- Insulating stopper for the rear opening of a 24 kV connector. Impulse 125 kV between its two metal inserts.
- Datum: its seat on the clamp nut, z = 0, z toward the rear.
- Rubber socket, as moulded: Ø44 at z = -9, widening evenly to Ø54 at its mouth, z = 54.2. The joint must be tight and free of air.
- Live insert: Ø28 from z = -9.5 to 22, with an M12 thread. The stud in it reaches z = 13.7 and must enter before the rubber resists.
- Earthed insert: Ø21 anchor from z = 34.2 to 44.2, then an Ø18 neck, then a 22 mm hexagon from 48.7 to 56.2.
- A cap's collar, Ø30, reaches 7.5 mm in from the mouth round the hexagon, and its bead, Ø22 inside, snaps under the hexagon's corners.
- Torque 30 Nm. Served by hand tools. 30,000 a year.

The plug must stay rigid in stretched rubber and hold two metal parts without voids. Filled epoxy, gelled under pressure round both inserts, does this. The cone draws along its axis, so no mould seam crosses the insulating face. The 2.5 mm between the well's floor and the hexagon does not draw, as the hexagon is 25.4 mm across its corners and the neck only 18 mm. A silicone ring, Ø18 inside, Ø26 outside and 2.5 mm thick, must fill it in the mould and be peeled off over the hexagon afterwards; otherwise resin fills it and the cap cannot snap on.

The cone runs from Ø46 to Ø56, 2 mm over the socket all along. With 10 mm of taper in 63.2 mm, it first touches the rubber 2 × 63.2 / 10 = 12.6 mm from home. The stud has entered the thread by then, at 13.7 mm.

Between the inserts lie 12.2 mm of resin, a mean of 10 kV/mm on impulse.

A well of Ø35, 8 mm deep, surrounds the hexagon. It clears the cap's collar by 2.5 mm all round and 0.5 mm at the bottom. Its floor still covers the anchor by 2 mm of resin, which holds it against a pull. The nose and rims are rounded so that they do not cut the rubber.

CAD program (CadQuery, mm):

```python
"""Plug body."""

import cadquery as cq

REAR = 66
CAP_T = 2.5
MOUTH_X = CAP_T - REAR
TUBE_D, TUBE_WALL = 28, 3.25
PALM_T = 2 * TUBE_WALL
PALM_R = 22
CONTACT_X = TUBE_D / 2
CHAMBER_D = 2 * PALM_R
WASHER_T = 3
NUT_H = 10.8
WASHER_X = CONTACT_X - PALM_T
NUT_X = WASHER_X - 2 * WASHER_T
PLUG_X = NUT_X - NUT_H
CUP = 9.5
PLUG_L, PLUG_NOSE = PLUG_X - MOUTH_X, 0.5 - CUP
PLUG_GRIP, SOCKET_D = 2, 54
WELL_D, WELL = 35, 8
INSERT_D, INSERT_L, INSERT_R = 28, 22, 9
WAIST_Z, WAIST_R, WAIST_DEPTH = 8, 4, 1.2
HEX_L, HEX_NECK_D, HEX_PROUD = 22, 18, 2
ANCHOR_D, ANCHOR_L, ANCHOR_R = 21, 10, 4
HEX_Z = PLUG_L + HEX_PROUD - HEX_L


def insert_blank():
    """The live insert's outside, domed toward the earthed hex."""
    # The knurl between rim and waist carries the torque; it is drawn smooth
    blank = (
        cq.Workplane("XZ")
        .moveTo(0, -CUP)
        .lineTo(INSERT_D / 2 - 0.3, -CUP)
        .lineTo(INSERT_D / 2, 0.3 - CUP)
        .lineTo(INSERT_D / 2, INSERT_L - INSERT_R)
        .tangentArcPoint((INSERT_D / 2 - INSERT_R, INSERT_L), relative=False)
        .lineTo(0, INSERT_L)
        .close()
        .revolve(360, (0, 0, 0), (0, 1, 0))
    )
    waist = (
        cq.Workplane("XZ")
        .moveTo(INSERT_D / 2 - WAIST_DEPTH + WAIST_R, WAIST_Z)
        .circle(WAIST_R)
        .revolve(360, (0, 0, 0), (0, 1, 0))
    )
    return blank.cut(waist)


def make_hex_insert():
    """The hex insert's anchor and neck; its head stands clear in the well."""
    # The knurl on the domed anchor carries the torque; it is drawn smooth
    return (
        cq.Workplane("XZ")
        .moveTo(0, 0)
        .lineTo(ANCHOR_D / 2 - ANCHOR_R, 0)
        .tangentArcPoint((ANCHOR_D / 2, ANCHOR_R), relative=False)
        .lineTo(ANCHOR_D / 2, ANCHOR_L)
        .lineTo(HEX_NECK_D / 2, ANCHOR_L)
        .lineTo(HEX_NECK_D / 2, HEX_L)
        .lineTo(0, HEX_L)
        .close()
        .revolve(360, (0, 0, 0), (0, 1, 0))
    )


tip, foot = (CHAMBER_D + PLUG_GRIP) / 2, (SOCKET_D + PLUG_GRIP) / 2
plug = (
    cq.Workplane("XZ")
    .polyline([(0, PLUG_NOSE), (tip, PLUG_NOSE), (foot, PLUG_L),
               (WELL_D / 2 + 0.5, PLUG_L), (WELL_D / 2, PLUG_L - WELL), (0, PLUG_L - WELL)])
    .close()
    .revolve(360, (0, 0, 0), (0, 1, 0))
    .edges("%CIRCLE and (not <Z)").fillet(1)
    .faces("<Z").edges().fillet(1.5)
    .cut(insert_blank())
    .cut(make_hex_insert().translate((0, 0, HEX_Z)))
)

result = plug
```
